Please design the moving left shoulder of an animatronic bust; 3 a year. It lifts 20° in all, driven from behind, and should look like a socket round a ball.

Datum: centre of the servo horn's face; x outward, y rearward, z up, in mm.
- Horn: 20 mm disc, two M3 at x ±7. The yoke lies in front of it.
- Front link: rear face at y −59, one M4 screw at x 78, z 36.
- Ball: 76 mm across, centre (120, −34, −6), fixed to a flat at x 86 by two 2.9 mm screws, 6 mm above and below its centre.
- Guard: sits on top at z 52, 2.9 mm screws at (91, −36) and (91, −16).
- Shoulder blade: against y −8, 2.9 mm screws at x 76, z 36 and x 90, z 37.
- Three 7 mm hair cords pass together through (65, −30, 56), heading forward and down.

The servo stalls at 2 N m. The ball side weighs about 0.5 kg.

Six neighbours at odd angles, and only three pieces a year, point to one print. Sintered black nylon makes the arm, socket, post and cord eye together, without supports.

An 8 mm thick arm runs out from the horn. At 22 mm high it sees 2,000 ÷ (8 × 22² ÷ 6) = 3 MPa at stall, so thickness serves stiffness and screw grip. The two M3 screws carry 2 ÷ 0.014 = 143 N each.

The socket flares from 44 to 62 mm across and is hollowed to a 41 mm radius, which leaves an even 3 mm round the ball. A 22 mm stub in its middle takes the ball's screws. A lip reaches under and behind the ball.

A post rises to the guard and runs forward to the link, where a threaded insert takes the M4, because that joint comes apart for service. The cords, bunched, measure about 15.1 mm, so their eye is 18 mm.

CAD program (CadQuery, mm):

```python
"""Left shoulder yoke. The brief's datum, the centre of the horn's face, lies at (38, 22, 590) here; the axes run the same way."""

import cadquery as cq

SERVO_STACK = 18
DISC_PCD = 14
PIVOT_FLANGE = (11.5, 1)
SPACER_L = 1
PIVOT_GAP = PIVOT_FLANGE[1] + SPACER_L
FRONT_Y = -45
BACK_Y = 40
SHOULDER = (38, 590)  # x, z of the lift axis
BALL = (158, -12, 584)
BALL_R = 38
STUB_D, STUB_END, STUB_SCREW = 22, 124, 6
CUP_ROWS = [(104, 22), (124, 31)]  # x, radius of the socket round the ball
CUP_HOLE = (121, 583, 4)  # x, z, across
CUP_LIP = [(118, 594), (142, 592), (154, 580), (158, 564), (158, 530), (118, 530)]  # it reaches under and behind the ball
KNUCKLE = (116, 626)
LINK_T = 6
YOKE_ARM, YOKE_ARM_T = [(27, 579), (50, 579), (112, 572), (112, 598), (50, 601), (27, 601)], 8
YOKE_POST, YOKE_POST_Y = [(106, 598), (119, 598), (121, 612), (133, 622), (135, 642), (122, 642), (106, 633)], 14
HAIR_EYE, HAIR_EYE_BORE, EYE_WAY = (103, -8, 646), 18, cq.Vector(-2, -9, -4).normalized()
GUARD_SCREWS = [(129, -14), (129, 6)]
BLADE_SCREWS = [(114, 626), (128, 627)]
CLEAR = {2.2: 2.5, 2.5: 2.8, 2.9: 3.2, 3: 3.4, 4: 4.5, 5: 5.5, 6: 6.6}
PILOT = {2.2: 1.8, 2.9: 2.4, 3.9: 3.2}  # for thread-forming screws
LINK_Y = FRONT_Y + PIVOT_GAP  # the collar link's front face


def xz_plane(y):
    """A workplane at y, with x and z as its axes; it extrudes towards -y."""
    return cq.Workplane("XZ", origin=(0, y, 0))


def block(xs, ys, zs):
    (x0, x1), (y0, y1), (z0, z1) = xs, ys, zs
    return cq.Workplane("XY").box(x1 - x0, y1 - y0, z1 - z0, centered=False).translate((x0, y0, z0))


def make_left_shoulder_yoke():
    (x0, r0), (x1, r1) = CUP_ROWS
    horn = BACK_Y - SERVO_STACK
    link_back = LINK_Y + LINK_T

    arm = xz_plane(horn).polyline(YOKE_ARM).close().extrude(YOKE_ARM_T).edges("|Y").fillet(8)
    cone = cq.Solid.makeCone(r0, r1, x1 - x0, cq.Vector(x0, *BALL[1:]), cq.Vector(1, 0, 0))
    lip = xz_plane(BACK_Y).polyline(CUP_LIP).close().extrude(BACK_Y - (BALL[1] - 24))
    cup = cq.Workplane("XY").sphere(BALL_R + 6).translate(BALL).intersect(lip)
    post = xz_plane(YOKE_POST_Y).polyline(YOKE_POST).close().extrude(YOKE_POST_Y - link_back)
    yoke = (
        arm
        .union(block((x0 - 2, x0 + 8), (0, horn), (574, 596)))
        .union(cq.Workplane(obj=cone))
        .union(cup)
        .union(post)
    )

    # under the guard's arch
    arch = (
        cq.Workplane("YZ", origin=(KNUCKLE[0] + 9, 0, 0))
        .polyline([(-45, 624), (-36, 624), (-30, 635), (-20, 642), (-20, 650), (-45, 650)])
        .close()
        .extrude(150 - (KNUCKLE[0] + 9))
    )
    yoke = (
        yoke
        .cut(arch)
        .cut(block((KNUCKLE[0] + 3, 150), (-45, -20), (637, 650)))
        .cut(cq.Workplane("XY").sphere(BALL_R + 3).translate(BALL))
    )

    stub = cq.Workplane("YZ", origin=(x0, *BALL[1:])).circle(STUB_D / 2).extrude(STUB_END - x0)
    cup_hole = xz_plane(BALL[1] - r0 - 2).center(*CUP_HOLE[:2]).circle(CUP_HOLE[2] / 2).extrude(r1 - r0)
    yoke = yoke.union(stub).cut(cup_hole)

    eye = cq.Plane(origin=HAIR_EYE, normal=EYE_WAY)
    ex, ey, ez = HAIR_EYE
    yoke = (
        yoke
        .union(cq.Workplane(eye).circle(HAIR_EYE_BORE / 2 + 3).extrude(3, both=True))
        .union(block((ex + 7, ex + 15), (ey - 3, ey + 5), (ez - 14, ez - 3)))
        .cut(cq.Workplane(eye).circle(HAIR_EYE_BORE / 2).extrude(30, both=True))
    )

    horn_holes = (
        xz_plane(horn).center(*SHOULDER).rarray(DISC_PCD, 1, 2, 1)
        .circle(CLEAR[3] / 2).extrude(YOKE_ARM_T)
    )
    stub_holes = (
        cq.Workplane("YZ", origin=(STUB_END, *BALL[1:]))
        .pushPoints([(0, STUB_SCREW), (0, -STUB_SCREW)])
        .circle(PILOT[2.9] / 2).extrude(-11)
    )
    knuckle_hole = xz_plane(link_back).center(*KNUCKLE).circle(5 / 2).extrude(-9)
    guard_holes = (
        cq.Workplane("XY", origin=(0, 0, YOKE_POST[4][1]))
        .pushPoints(GUARD_SCREWS).circle(PILOT[2.9] / 2).extrude(-9)
    )
    blade_holes = xz_plane(YOKE_POST_Y).pushPoints(BLADE_SCREWS).circle(PILOT[2.9] / 2).extrude(5.5 + 4)
    return yoke.cut(horn_holes).cut(stub_holes).cut(knuckle_hole).cut(guard_holes).cut(blade_holes)


result = make_left_shoulder_yoke()
```
